Design the plate that goes under the appliance on a two-wheel hand truck. Take the floor as zero height and the front rails' axes as zero depth. The two rails are 25 mm tubes, 410 mm apart between axes, and end 6 mm above the floor. Your part is welded to their front faces. Two 5 mm gussets, 375 mm apart between centres, also weld to its rear side, from about 25 to 94 mm high.

It must reach at least 150 mm under the machine and carry 5,340 N, at worst spread along its front edge, with no permanent set at 1.5 times that. The tyres' front edges are 6.5 mm behind the rails' axes. The truck passes 700 mm doorways and stands out in the rain. We build 2,000 a year.

One folded plate does the job: a flat toe and an upright back, 100 mm high, that spreads the load into rails and gussets. The toe's tip is 212 mm ahead of the rails' axes, which leaves 191 mm clear in front of the back. The width is 610 mm, 90 mm less than the doorway.

Thickness follows from the load at the tip, 195 mm from the back: 5,340 x 195 / (610 x 8² / 6) = 160 MPa. At 1.5 times it is 240 MPa, under the 355 of S355 steel. With 6 mm it would be about 430.

The plate is laser cut and folded on a press brake, with a 14 mm inside radius, 1.75 times the thickness, which a cold-forming grade such as S355MC takes without cracking. The toe's front corners have a 50 mm radius, so they don't catch door frames. It is powder coated after welding.

The part in OpenSCAD (millimetres):

```openscad
// Nose plate.

$fn = 96;

RAIL_D = 25;
NOSE_W = 610;
NOSE_T = 8;
NOSE_H = 100;
NOSE_TIP = -212;
NOSE_BEND = 14;
NOSE_CORNER = 50;
RAIL_R = RAIL_D / 2;

back = -RAIL_R - NOSE_T;
eps = 0.1;

function arc(c, r, from, to, n = $fn / 4) =
    [for (i = [0 : n]) let (a = from + (to - from) * i / n) c + r * [cos(a), sin(a)]];

// Bent plate seen from the side: y along the plate, z up.
module profile() {
    bend = [back - NOSE_BEND, NOSE_T + NOSE_BEND];
    polygon(concat(
        [[NOSE_TIP - eps, 0]],
        arc(bend, NOSE_BEND + NOSE_T, -90, 0),
        [[-RAIL_R, NOSE_H], [back, NOSE_H]],
        arc(bend, NOSE_BEND, 0, -90),
        [[NOSE_TIP - eps, NOSE_T]]
    ));
}

// Outline seen from above, with the two corners at the tip rounded.
module outline() {
    hull() {
        for (x = [-1, 1])
            translate([x * (NOSE_W / 2 - NOSE_CORNER), NOSE_TIP + NOSE_CORNER])
                circle(r = NOSE_CORNER, $fn = 192);
        translate([-NOSE_W / 2, -RAIL_R])
            square([NOSE_W, eps]);
    }
}

intersection() {
    rotate([90, 0, 90])
        linear_extrude(height = NOSE_W + 2 * eps, center = true)
            profile();
    translate([0, 0, -eps])
        linear_extrude(height = NOSE_H + 2 * eps)
            outline();
}
```
